Please design the right-hand latch slider of a plug-in optical module. Pulled 2.3 forward, it lifts a cage tab out of the housing's side. Datum: centre of the nose's lower front edge; x to the right, y rearward, z up, mm.

A handle pin, 1.7 across, pulls it at y 1.9, z 4.85, x 7.1–8.33, with up to 15 N. The handle's arm fills x 8.33–9.175 to y 2.9, and below z 3.07 it reaches in to x 7; its lower end sweeps 3.6 round the pin. At 90 degrees its upper face must stop 1.0 above the pin, pressing with 45 N.

The housing's groove starts at y 9 and is x 7.54–9.175, z 4.2–8.7, with slots for a rail at x 7.62–8.43, z 3.5–9.38. The nose's side is x 6.9. A spring, 2 across, at x 7.4, z 5.25, pushes rearward at y 18.45 with 2.6 to 5 N. Its front end rests on a lug that stands out from the nose to x 8.37, at y 7.5–8.25, z 4.2–8.7. Behind the lug, the housing has a pocket for the spring from x 6.32 outward, z 4.2–6.33, to y 19.5.

The tab's tip is at y 27.1, x 8.375. Behind it, only z 5.37–7.03 is open, to y 30.2. The housing's shoulders above and below that opening are chamfered from x 8.825 outward, and a tab lifted past there rides over them. We need 50,000 a year.

Pin eye, spring seat, rail and ramp lie at different depths, which would take several bends and joints in strip. One zinc die casting, drawn sideways and nickel plated, gives them all.

The head has an eye of 1.86 for the pin, with 0.77 of metal round it. Behind it, a room of 3.8 radius lets the handle's end swing, and its flat ceiling, 1.0 above the pin, is the stop.

The strip runs outside the spring, 0.675 thick and 4.34 high: 15 N over 2.9 mm² is 5 MPa in tension. The pin pulls 1.1 inside the strip's middle and 1.6 below it, which adds about 52 and 11 MPa of bending; the sum, some 70 MPa, is well under zinc's yield of about 200. A flange at y 18.45 takes the spring. Past y 19.2 the strip slopes inward to x 8.35 at y 25.1, which leaves the hollow for the tab, and its rail stands above and below to keep it in the groove.

The tail is 1.5 high and passes through the opening. Its ramp ends at y 28.6, so after 2.3 of travel the full height lies 0.8 ahead of the tab's tip. It stays 0.15 under the housing's side, but lifts the tab 0.2 past the start of the shoulders' chamfer, which takes it the rest of the way as the module is pulled.

The part in OpenSCAD (millimetres):

```openscad
// Right slider.

$fn = 96;
EPS = 0.01;

HALF = 18.35 / 2;
TOP = 10.45;
NOSE = 9;
// where the cage's tab bears, and the depth of the housing's chamfer there, which the tail's end shares
SHOULDER = 27.1;
LEAD = 0.35;
SEAM = 4.2;
PARTING = 8.7;
PLAY = 0.08;
END_PLAY = 0.3;
AXIS = 6.2;
ARM_W = 2.9;
SLIDER_IN = 7;
SLIDER_OUT = 8.2;
SLIDER_FOOT = 3.15;
SLIDER_R = 1.6;
PIVOT = [1.9, 4.85];
PIVOT_D = 1.7;
SWING_R = 3.8;
CAM_AT = [0.8, 4.45];
CAM_R = 2.95;
CHEEK = ARM_W + 0.06;
STROKE = round((PIVOT[0] + PIVOT[1] - CAM_AT[1] + CAM_R - CHEEK) * 10) / 10;
WEB = [7.7, 8.35];
SKIN = 8.45;
RAIL_Z = [3.6, 9.3];
HOLLOW = 19.2;
TAIL_X = HALF - 0.15;
TAIL_H = 1.5;
TAIL_RAMP = [SHOULDER + 0.2, SHOULDER + 1.5];
TAIL_END = SHOULDER + STROKE + 0.5;
SPRING_D = 2;
SPRING_AT = [7.4, 8.25, 5.25];
SPRING_L = 10.2;
SPRING_END = SPRING_AT[1] + SPRING_L;
RELIEF = 7.35;

foot = SEAM + PLAY;
top = PARTING - PLAY;
flush = HALF - 0.05;
back = NOSE - END_PLAY;
stop = PIVOT[1] + ARM_W - PIVOT[0];

// A box over the spans x, y and z.
module block(x, y, z) {
    translate([x[0], y[0], z[0]])
        cube([x[1] - x[0], y[1] - y[0], z[1] - z[0]]);
}

// A profile in y and z, extruded over the span x.
module along_x(x) {
    translate([x[0], 0, 0])
        rotate([90, 0, 90])
            linear_extrude(x[1] - x[0])
                children();
}

// Head, between nose and bail arm, and the cheek behind the arm
module head() {
    along_x([SLIDER_IN, SLIDER_OUT])
        polygon(concat(
            [
                [0, SLIDER_FOOT],
                [PIVOT[0], SLIDER_FOOT],
                [PIVOT[0], foot],
                [back, foot],
                [back, TOP]
            ],
            [for (a = [90 : 3.75 : 180])
                [SLIDER_R + SLIDER_R * cos(a), TOP - SLIDER_R + SLIDER_R * sin(a)]]
        ));
    block([SLIDER_IN, flush], [ARM_W, back], [foot, TOP]);
}

// Strip, which passes outside the spring and then steps in to leave a hollow for the cage's tab
module strip() {
    translate([0, 0, foot])
        linear_extrude(top - foot)
            polygon([
                [WEB[0], back - EPS],
                [flush, back - EPS],
                [flush, HOLLOW],
                [WEB[1], SHOULDER - 2],
                [WEB[0], SHOULDER - 2]
            ]);
}

// The strip's rails and the spring's flange
module rails_and_flange() {
    block(WEB, [HOLLOW, SHOULDER - END_PLAY], RAIL_Z);
    block(
        [SPRING_AT[0] - SPRING_D / 2 + 0.05, WEB[0] + EPS],
        [SPRING_END, HOLLOW],
        [foot, SPRING_AT[2] + SPRING_D / 2]
    );
}

// Tail between the two shoulders: it lifts the tab, and lies under flush with a chamfered end
module tail() {
    translate([0, 0, AXIS])
        linear_extrude(TAIL_H, center = true)
            polygon([
                [WEB[0], SHOULDER - 1],
                [WEB[1], SHOULDER - 1],
                [WEB[1], TAIL_RAMP[0]],
                [TAIL_X, TAIL_RAMP[1]],
                [TAIL_X, TAIL_END - 0.5],
                [TAIL_X - LEAD, TAIL_END],
                [WEB[0], TAIL_END]
            ]);
}

// Room in which the bail's cam swings, up to its stop
module room() {
    along_x([SLIDER_IN - EPS, HALF])
        intersection() {
            translate(PIVOT) circle(SWING_R);
            translate([PIVOT[0], stop - 5]) square(5);
        }
}

// The eye for the pin
module eye() {
    along_x([SLIDER_IN, SLIDER_OUT])
        translate(PIVOT) circle(PIVOT[1] - SLIDER_FOOT);
}

module pin() {
    along_x([SLIDER_IN - EPS, HALF])
        translate(PIVOT) circle(PIVOT_D / 2 + PLAY);
}

difference() {
    union() {
        difference() {
            union() {
                head();
                strip();
            }
            block([SLIDER_IN - EPS, SKIN], [RELIEF, SPRING_END], [foot - EPS, PARTING + PLAY]);
            room();
        }
        rails_and_flange();
        tail();
        eye();
    }
    pin();
}
```
